This tub is the sealed belly of a small tracked rover, in dust and splash at 0 to 40 °C. 300 a year. Datum: mid-length, mid-width, axle height.

- Aluminium side frames, 389 × 104 mm, inner faces at y ±73, over 2 mm foam. M4 screws at x 0 and ±87.5, z ±45.5, and at x ±177.5, z ±35, in seats 9.6 mm wide and 7 deep. All but those at x 0 float 0.75 mm lengthwise.
- Through each side: a gear case, its outline in x and z through (−182.5, −40), (−110.5, −40), (−100.5, −35), (−56.5, −35), (−28.5, −14), (−28.5, 40), (−62.5, 40), (−70.5, 36), (−102.5, 36), (−110.5, 40) and (−182.5, 40), with corners rounded to 39 mm at x −182.5 and to 20 mm at (−28.5, 40); the lead of a 12 mm socket in the frame, at x −36.5, z −29; a 33.5 mm housing at x 142.5, sliding 3 mm each way. These heights are for the −y side; the +y side is turned over.
- Battery, 126.5 × 137.3 × 72 mm, tapered 0.6°, from below at x 49.5; 18 mm socket at x 1.
- Board: M3 at x 20 and 106, y ±56, z 30.
- Contactor, fuse: M4 at (−135, ±23), (−92, ±28).
- Door: M4 at x −24 and 123, y ±30.
- Lid: z 52.

Walls, battery pocket, posts and bosses belong in one sealed piece, so I mould it. Polycarbonate takes knocks on the belly. An aluminium mould is enough for 300 a year.

Floor and ends are 3.2 mm thick. The sides are 2.8 mm at the rim and thicken downward with the 0.6° draft; beside the pocket they are 2.8 mm at its mouth and thicken upward, to 3.55 mm at its roof. Slides form the side openings and bosses.

The bosses, 9.2 mm across, stand 8.3 mm out: 7 mm into the frame's seats and 1.3 mm across the gap. They bottom there and squeeze the foam from 2 to 1.3 mm. Their screw holes end at the tub's wall, so no screw opens a leak. At x ±177.5 polycarbonate moves 0.15 mm more than aluminium over 20 K, well within the float.

The pocket has its own roof at z 20 and leaves the pack 0.25 mm a side. Four posts on that roof carry the board at z 30. Lower bosses hold contactor and fuse.

CAD program (CadQuery, mm):

```python
"""Hull tub."""

from math import radians, tan
import cadquery as cq

WHEELBASE = 285
AXLE_X = WHEELBASE / 2
FRAME_AT = 73
FRAME_HALF = 194.5
HULL_HALF_HIGH = 52
FRAME_CORNER = 35
HULL_SCREWS = [(x, s * y) for x, y in ((-177.5, 35), (-87.5, 45.5), (0, 45.5), (87.5, 45.5), (177.5, 35)) for s in (1, -1)]
BOSS_D = 9.2
BOSS_DEEP = 7
TAKE_UP = 3
CUP_D = 33.5
HOUSING_WINDOW = CUP_D + 2 * TAKE_UP + 4
GASKET_GAP = 1.3
TUB_AT = FRAME_AT - GASKET_GAP
WALL, RIM_WALL, DRAFT = 3.2, 2.8, 0.6
WINDOW = [(-41, 41, 40), (-41, -41, 40), (33, -41, 8), (43, -36, 8), (92, -36, 8), (100, -38, 8), (115, -38, 8), (115, 41, 20), (79, 41, 8), (71, 37, 8), (41, 37, 8), (33, 41, 8)]
POCKET_X, POCKET_ROOF = (-14, 113), 20
BATTERY_SOCKET_XY = (1, 0)
SOCKET_THREAD = 18
SOCKET_FLAT = 8
DOOR_SCREWS = [(x, y) for x in (-24, 123) for y in (-30, 30)]
CONTACTOR_X, CONTACTOR_EAR, FUSE_X, FUSE_EAR, FLOOR_BOSS_TOP = -135, 23, -92, 28, -41
FLOOR_SCREWS = [(x, s * y) for x, y in ((CONTACTOR_X, CONTACTOR_EAR), (FUSE_X, FUSE_EAR)) for s in (-1, 1)]
BOARD_X = 92
BOARD_Z = 30
BOARD_HOLES = [(x, y) for x in (-72, 14) for y in (-56, 56)]


def polygon(points):
    """A sketch through points; a third number rounds that corner."""
    sketch = cq.Sketch().polygon([p[:2] for p in points + points[:1]])
    for x, y, radius in (p for p in points if len(p) > 2):
        sketch = sketch.reset().vertices(cq.NearestToPointSelector((x, y, 0))).fillet(radius)
    return sketch.reset()


def socket_hole(play=0.15):
    """For a panel socket, with the flat that clocks it."""
    return (
        cq.Sketch()
        .circle(SOCKET_THREAD / 2 + play)
        .push([(SOCKET_FLAT + play + SOCKET_THREAD / 2, 0)])
        .rect(SOCKET_THREAD, SOCKET_THREAD, mode="s")
        .reset()
    )


def spots(points, z):
    return cq.Workplane("XY", origin=(0, 0, z)).pushPoints(points)


def cones(places, bottom, top, height):
    cone = cq.Solid.makeCone(bottom, top, height)
    return places.eachpoint(lambda loc: cone.moved(loc), True)


def middle(span):
    return sum(span) / 2


def width(span):
    return span[1] - span[0]


def lean(height):
    return height * tan(radians(DRAFT))


def tub_profile(wall):
    half, low = FRAME_HALF - wall, wall - HULL_HALF_HIGH
    foot, corner = half - lean(HULL_HALF_HIGH - low), FRAME_CORNER - wall
    return polygon([(-half, HULL_HALF_HIGH), (-foot, low, corner), (foot, low, corner), (half, HULL_HALF_HIGH)])


def side_of_tub(side, at):
    """The plane of a side's pieces, at that distance from the middle; side is -1 at -y, and 1 at +y, where outlines lie upside down."""
    return cq.Plane(origin=(0, side * at, 0), xDir=(1, 0, 0), normal=(0, side, 0))


def window_outline():
    return polygon([(x - AXLE_X, y, r) for x, y, r in WINDOW]).wires().val()


def tub_openings(side):
    """The window for a gear case and the hole for an idler housing, tapered for the slide."""
    plane = side_of_tub(side, TUB_AT - 5)
    inner = window_outline()
    outer = inner.offset2D(5 * tan(radians(2)))[0].moved(cq.Location((0, 0, 5)))
    window = cq.Solid.makeLoft([inner, outer], True).moved(cq.Location(plane))
    housing = cq.Workplane(plane).pushPoints([(AXLE_X, 0)])
    return cones(housing, HOUSING_WINDOW / 2 - 0.2, HOUSING_WINDOW / 2, 5).union(window)


def tub_room():
    """The inside of the tub, with the battery pocket's hump and the bosses standing in it."""
    top, floor = TUB_AT - RIM_WALL, WALL - HULL_HALF_HIGH
    foot, roof = top - lean(2 * HULL_HALF_HIGH), POCKET_ROOF + WALL
    across = polygon([(-top, HULL_HALF_HIGH), (-foot, -HULL_HALF_HIGH), (foot, -HULL_HALF_HIGH), (top, HULL_HALF_HIGH)])
    room = (
        cq.Workplane("XZ")
        .placeSketch(tub_profile(WALL))
        .extrude(TUB_AT, both=True)
        .intersect(cq.Workplane("YZ").placeSketch(across).extrude(FRAME_HALF, both=True))
    )
    room = room.edges().filter(lambda e: abs(e.Center().y) > 1 and e.Center().z < HULL_HALF_HIGH - 1).fillet(1.2)

    left, right, slant = POCKET_X[0] - WALL, POCKET_X[1] + WALL, lean(roof + HULL_HALF_HIGH)
    hump = polygon([(left, -HULL_HALF_HIGH), (right, -HULL_HALF_HIGH), (right - slant, roof, 5), (left + slant, roof, 5)])
    room = room.cut(cq.Workplane("XZ").placeSketch(hump).extrude(TUB_AT, both=True))

    room = room.cut(cones(spots(DOOR_SCREWS, floor), 5, 4.8, 6.2))
    room = room.cut(cones(spots(FLOOR_SCREWS, floor), 4.8, 4.6, FLOOR_BOSS_TOP - floor))
    room = room.union(spots(FLOOR_SCREWS, FLOOR_BOSS_TOP).circle(2.5).extrude(-7.8))

    posts = [(BOARD_X + x, y) for x, y in BOARD_HOLES]
    room = room.cut(cones(spots(posts, roof), 4, 3.8, BOARD_Z - roof))
    room = room.union(spots(posts, BOARD_Z).circle(2).extrude(-7.5))

    socket = (
        cq.Workplane("XY", origin=(*BATTERY_SOCKET_XY, POCKET_ROOF))
        .placeSketch(
            socket_hole(),
            socket_hole(0.15 + WALL * tan(radians(1))).moved(cq.Location((0, 0, WALL))),
        )
        .loft()
    )
    return room.union(socket)


tub = cq.Workplane("XZ").placeSketch(tub_profile(0)).extrude(TUB_AT, both=True).cut(tub_room())

mouth, deep = (width(POCKET_X), 2 * (TUB_AT - RIM_WALL)), POCKET_ROOF + HULL_HALF_HIGH
pocket = (
    cq.Workplane("XY", origin=(middle(POCKET_X), 0, -HULL_HALF_HIGH))
    .placeSketch(cq.Sketch().rect(*mouth).vertices().fillet(1.5).reset())
    .extrude(deep, taper=DRAFT)
)
tub = tub.cut(pocket)
tub = tub.cut(spots(DOOR_SCREWS, -HULL_HALF_HIGH).circle(2.5).extrude(7))

for side in (-1, 1):
    tub = tub.cut(tub_openings(side))
    # Blind bosses reach into the frame, locate it and set the gasket's squeeze.
    screws = cq.Workplane(side_of_tub(side, TUB_AT)).pushPoints(HULL_SCREWS)
    tub = tub.union(cones(screws, BOSS_D / 2, BOSS_D / 2 - 0.15, GASKET_GAP + BOSS_DEEP))
    bores = cq.Workplane(side_of_tub(side, TUB_AT)).pushPoints(HULL_SCREWS).circle(2.5).extrude(GASKET_GAP + BOSS_DEEP)
    tub = tub.cut(bores)

result = tub
```
